The sheet-metal door of a tow tractor's cab needs a stiffener along its foot, between an upright at the hinge side and the frame tube at the lock side. These stand 946 mm apart, face to face, both square to the floor and 20 deep from the skin's inner face. Below is the cab's sill, which the door must pass with at least 3 mm to spare; the glass begins 32 above the sill. The worst load is a knee or boot that pushes outward with 300 N at mid-span. 200 a year are wanted.

A square tube of 20 x 20 x 2 mm in S235, sawn to 946 mm with both ends square, fills the gap. It is as deep as the two members it meets, so the frame's inner face stays flush and the seam at each end runs along the three sides that are clear of the skin.

Taken alone, without help from the skin, it sees 300 N x 946 / 4 = 71 N m. Its section modulus is about 690 mm³ with a rolled tube's rounded corners, which the program draws sharp. That gives 103 MPa, under half the steel's yield of 235 MPa, and a bow of 3.6 mm. A 20 x 3 flat against the skin has a modulus of 30 mm³ and would fold.

Set 4 mm above the sill, the tube ends 8 mm below the glass. It needs no holes: it is welded to the skin and to the frame at both ends.

CAD program (build123d, mm):

```python
"""Door bottom rail.

X runs forward from the tractor's rear axle, so the hinge end lies at 245; Y and Z are measured from the tube's middle.
"""

import math
from build123d import *

UP = (0, 0, 1)
CAB_FRONT = 1295
HOOP = 80
PILLAR = 60
TUBE_WALL = 3
SEAM_X = 191
DOOR_TUBE = 20
DOOR_WALL = 2
DOOR_GAP = 4
BOW_IN = HOOP + DOOR_GAP + DOOR_TUBE
STILE_X = SEAM_X + PILLAR / 2 + DOOR_GAP


def course(points, offset=0, closed=False):
    """Lines and arcs through corners (x, y) or (x, y, radius), moved to the left by offset."""
    spots, ends, edges = [Vector(*p[:2]) for p in points], [], []
    for k, spot in enumerate(spots):
        before, after = spot - spots[k - 1], spots[(k + 1) % len(spots)] - spot
        if not closed:
            before, after = after if k == 0 else before, before if k == len(spots) - 1 else after
        before, after = before.normalized(), after.normalized()
        turn = math.atan2(before.cross(after).Z, before.dot(after))
        left = Vector(UP).cross(before + after).normalized()
        corner = spot + left * (offset / math.cos(turn / 2))
        radius = max(points[k][2] - offset * math.copysign(1, turn), 0) if any(points[k][2:]) else 0
        reach = radius * math.tan(abs(turn) / 2)
        ends.append((corner - before * reach, corner + left * math.copysign(radius / math.cos(turn / 2) - radius, turn), corner + after * reach))
    for k, (start, middle, end) in enumerate(ends):
        if (k or closed) and (start - ends[k - 1][2]).length > 1e-6:
            edges.append(Edge.make_line(ends[k - 1][2], start))
        if (end - start).length > 1e-6:
            edges.append(Edge.make_three_point_arc(start, middle, end))
    return edges


def outline(points, inset=0):
    """A face from corners that run anticlockwise."""
    return Face(Wire(course(points, inset, closed=True)))


def rect(x0, y0, x1, y1, r=0, inset=0):
    return outline([(x0, y0, r), (x1, y0, r), (x1, y1, r), (x0, y1, r)], inset)


def oblong(length, width, r=0, x=0, y=0):
    return rect(x - length / 2, y - width / 2, x + length / 2, y + width / 2, r)


def pad(axis, start, end, sketch, mode=Mode.ADD):
    """Extrudes a sketch along "x" (drawn in y, z), "y" (in x, z), "z" (in x, y), or a place's own z."""
    if axis == "y":
        start, end = -start, -end
    plane = {"x": Plane.YZ, "y": Plane.XZ, "z": Plane.XY}[axis] if isinstance(axis, str) else Plane(axis)
    extrude(plane.offset(min(start, end)) * sketch, amount=abs(end - start), dir=plane.z_dir, mode=mode)


def pocket(axis, start, end, sketch):
    pad(axis, start, end, sketch, Mode.SUBTRACT)


def box_tube(axis, start, end, width, height, wall=TUBE_WALL):
    pad(axis, start, end, oblong(width, height))
    pocket(axis, start, end, oblong(width - 2 * wall, height - 2 * wall))


with BuildPart() as tube:
    box_tube("x", STILE_X + DOOR_TUBE, CAB_FRONT - BOW_IN, DOOR_TUBE, DOOR_TUBE, DOOR_WALL)

result = tube.part
```
